A quadcopter's 2.4 GHz control antenna has to stand with its middle at least 40 mm behind the carbon body plates, which shadow it, and this part carries it there. Taking the point midway between the two rear posts, on the floor plate's top, as datum: the posts are 5.5 mm thick at ±13 mm across, the plate ends 5 mm behind them, and two 2.2 mm tapping screws come up through it 6.5 mm ahead of them at ±9 mm. The antenna is an upright wire 56 mm long, weighing 1 g, with a sleeve 4 mm thick and 9 mm long at its middle and a 1.2 mm lead running forward; it may lean up to 20 degrees, must survive landing knocks, and is fitted to 20,000 aircraft a year.

Stiffness sideways matters more than strength, as the antenna weighs only 1 g. Two struts 3.6 mm wide start at sleeves round the posts and meet 25 mm behind them, a triangle that resists swinging. The sleeves take the knocks, and the two screws in their lugs only hold the boom down.

Glass-filled nylon is stiff and lets radio through, which carbon would not. Injection moulding gives sleeves, struts and head in one piece.

The head puts the antenna's middle 44.5 mm behind the plate, leaning back 18 degrees, so its lower end is 36 mm behind. It is a 15 mm square standing on its corner, so two cable ties can cross on its flat faces and lash the antenna in. A slot open to the rear takes the antenna sideways, without threading it through. The lead lies in a 3 mm channel open below. Slot, channel and bores all clear the tool as it opens, so the mould needs no slides.

The part in FreeCAD (millimetres):

```python
"""Tail boom. x runs to the rear and z up; the brief's datum, midway between the rear posts on the floor plate's top, is at (107, 0, 38)."""

import math
import FreeCAD as App
import Part
from FreeCAD import Vector

PLATE_T = 3
MAIN_Z = 35
ARM_Z = MAIN_Z + PLATE_T
REAR_X = 107
POST_Y = 13
BODY_HALF = 17.5
TAIL_X = 112
GLUE_GAP = 0.02
DRAFT = 1
DIPOLE_X = 156.5
DIPOLE_Z = 37.5
DIPOLE_LEAN = 18
BALUN_D = 4
BALUN_L = 9
SLEEVE_BORE = 5.7
SLEEVE_OD = 9
CORE_DRAFT = 0.6
BOOM_H, STRUT_W, STRUT_TOP, STRUT_END_TOP, STRUT_END_Y = 10, 3.6, 47, 45, 1.5
NECK_X = 132
NECK_REAR = 146
NECK_D = 9.4
NECK_Z = 40.5
FORK_SIDE = 15
FORK_HALF = 4.7
FORK_CORNER = 4
FORK_L = 15
LEAD_SLOT_W, LEAD_SLOT_TOP = 3, 42      # open below, for the dipole's lead
LUG_X = 100.5
LUG_Y = 9
LUG_D = 5.6
LUG_H = 7.5
LUG_PILOT = 1.8
BOOM_SCREWS = [Vector(LUG_X, s * LUG_Y, 0) for s in (-1, 1)]


def circle(center, radius, z):
    """A level circle around center, at height z."""
    return Part.Wire([Part.Circle(center + Vector(0, 0, z), Vector(0, 0, 1), radius).toShape()])


def slot(start, end, radius, z):
    """A level slot whose end arcs are centred on start and end, at height z."""
    along = (end - start).normalize() * radius
    side = Vector(-along.y, along.x, 0)
    a, b = start + Vector(0, 0, z), end + Vector(0, 0, z)
    return Part.Wire([
        Part.LineSegment(a - side, b - side).toShape(),
        Part.Arc(b - side, b + along, b + side).toShape(),
        Part.LineSegment(b + side, a + side).toShape(),
        Part.Arc(a + side, a - along, a - side).toShape(),
    ])


def rectangle(x, length, width, z):
    """A level rectangle centred on (x, 0), at height z."""
    l, w = length / 2, width / 2
    return Part.makePolygon([Vector(x - l, -w, z), Vector(x + l, -w, z), Vector(x + l, w, z), Vector(x - l, w, z), Vector(x - l, -w, z)])


def lean(height, angle=DRAFT):
    return height * math.tan(math.radians(angle))


def drafted(plan, low, parting, high, angle=DRAFT):
    """A moulded body: its plan lies in the parting, and its sides lean in from there, down to low and up to high.

    plan(inset, z) gives the outline at height z, moved in by inset."""
    levels = sorted({low, parting, high})
    return Part.makeLoft([plan(lean(abs(z - parting), angle), z) for z in levels], True, True)


DIPOLE_PLACE = App.Placement(Vector(DIPOLE_X, 0, DIPOLE_Z), App.Rotation(Vector(0, 1, 0), DIPOLE_LEAN))
FORK = Vector(DIPOLE_X, 0, DIPOLE_Z)
REAR_POSTS = [Vector(REAR_X, s * POST_Y, 0) for s in (-1, 1)]


def sleeve_bores(posts, top):
    """They widen downward, the way that their core pins leave."""
    height = top - ARM_Z
    return [Part.makeCone(SLEEVE_BORE / 2 + lean(height, CORE_DRAFT), SLEEVE_BORE / 2, height, post + Vector(0, 0, ARM_Z))
            for post in posts]


def boom_neck():
    """The round neck, with its front edge rounded and its rear end tapered into the fork."""
    r = NECK_D / 2
    front, round_r = NECK_X - r, r - 1
    center = Vector(front + round_r, r - round_r, NECK_Z)
    middle = center + Vector(-1, 1, 0) * (round_r / math.sqrt(2))
    points = [
        Vector(front, r - round_r, NECK_Z),
        Vector(front, 0, NECK_Z),
        Vector(NECK_REAR + 5, 0, NECK_Z),
        Vector(NECK_REAR + 5, r - 2.5, NECK_Z),
        Vector(NECK_REAR, r, NECK_Z),
        Vector(front + round_r, r, NECK_Z),
    ]
    edges = [Part.LineSegment(p, q).toShape() for p, q in zip(points, points[1:])]
    edges.append(Part.Arc(points[-1], middle, points[0]).toShape())
    return Part.Face(Part.Wire(edges)).revolve(Vector(0, 0, NECK_Z), Vector(1, 0, 0), 360)


def boom_skin():
    """The boom without its holes, channel and slot."""
    corner = FORK_SIDE / math.sqrt(2)
    half = FORK_SIDE / 2
    fork = Part.makeBox(FORK_SIDE, FORK_SIDE, FORK_SIDE, Vector(-half, -half, -half))
    fork = fork.makeFillet(FORK_CORNER, [e for e in fork.Edges if e.BoundBox.YLength > 1])
    fork = fork.rotated(Vector(0, 0, 0), Vector(0, 1, 0), 45)
    fork = fork.common(drafted(lambda inset, z: rectangle(0, FORK_L - 2 * inset, 2 * (FORK_HALF - inset), z),
                               -corner, NECK_Z - DIPOLE_Z, corner))

    struts = []
    for post in REAR_POSTS:
        end = Vector(NECK_X, math.copysign(STRUT_END_Y, post.y), 0)
        struts.append(drafted(lambda inset, z: slot(post, end, STRUT_W / 2 - inset, z), NECK_Z, NECK_Z, STRUT_TOP))
    slope = Part.Face(Part.makePolygon([
        Vector(TAIL_X, -BODY_HALF, STRUT_TOP),
        Vector(NECK_X + STRUT_W, -BODY_HALF, STRUT_END_TOP - 1.5),
        Vector(NECK_X + STRUT_W, -BODY_HALF, STRUT_TOP),
        Vector(TAIL_X, -BODY_HALF, STRUT_TOP),
    ])).extrude(Vector(0, 2 * BODY_HALF, 0))
    skin = struts[0].fuse(struts[1]).cut(slope)

    for post, screw in zip(REAR_POSTS, BOOM_SCREWS):
        skin = skin.fuse(drafted(lambda inset, z: circle(post, SLEEVE_OD / 2 - inset, z), ARM_Z, NECK_Z, ARM_Z + BOOM_H))
        skin = skin.fuse(drafted(lambda inset, z: slot(post, screw, LUG_D / 2 - inset, z), ARM_Z, NECK_Z, ARM_Z + LUG_H))
    skin = skin.fuse(boom_neck())
    skin = skin.fuse(fork.translated(FORK))
    return skin.removeSplitter()


low = NECK_Z - FORK_SIDE
boom = boom_skin()

# the dipole goes into the fork from behind
dipole_r = BALUN_D / 2 + lean(FORK_SIDE + BALUN_L / 2, CORE_DRAFT) + GLUE_GAP
dipole_slot = drafted(lambda inset, z: slot(Vector(0, 0, 0), Vector(FORK_SIDE, 0, 0), dipole_r - inset, z),
                      -FORK_SIDE, -FORK_SIDE, FORK_SIDE, CORE_DRAFT)
dipole_slot.Placement = DIPOLE_PLACE
boom = boom.cut(dipole_slot)

# and its lead into a channel under the neck
channel_l = DIPOLE_X - NECK_X + NECK_D
channel_w = LEAD_SLOT_W + 2 * lean(LEAD_SLOT_TOP - low)
boom = boom.cut(drafted(lambda inset, z: rectangle((NECK_X - NECK_D + DIPOLE_X) / 2, channel_l - 2 * inset, channel_w - 2 * inset, z),
                        low, low, LEAD_SLOT_TOP))

for bore in sleeve_bores(REAR_POSTS, ARM_Z + BOOM_H):
    boom = boom.cut(bore)
for screw in BOOM_SCREWS:
    boom = boom.cut(Part.makeCylinder(LUG_PILOT / 2, LUG_H, screw + Vector(0, 0, ARM_Z)))

result = boom.removeSplitter()
Part.show(result)
```
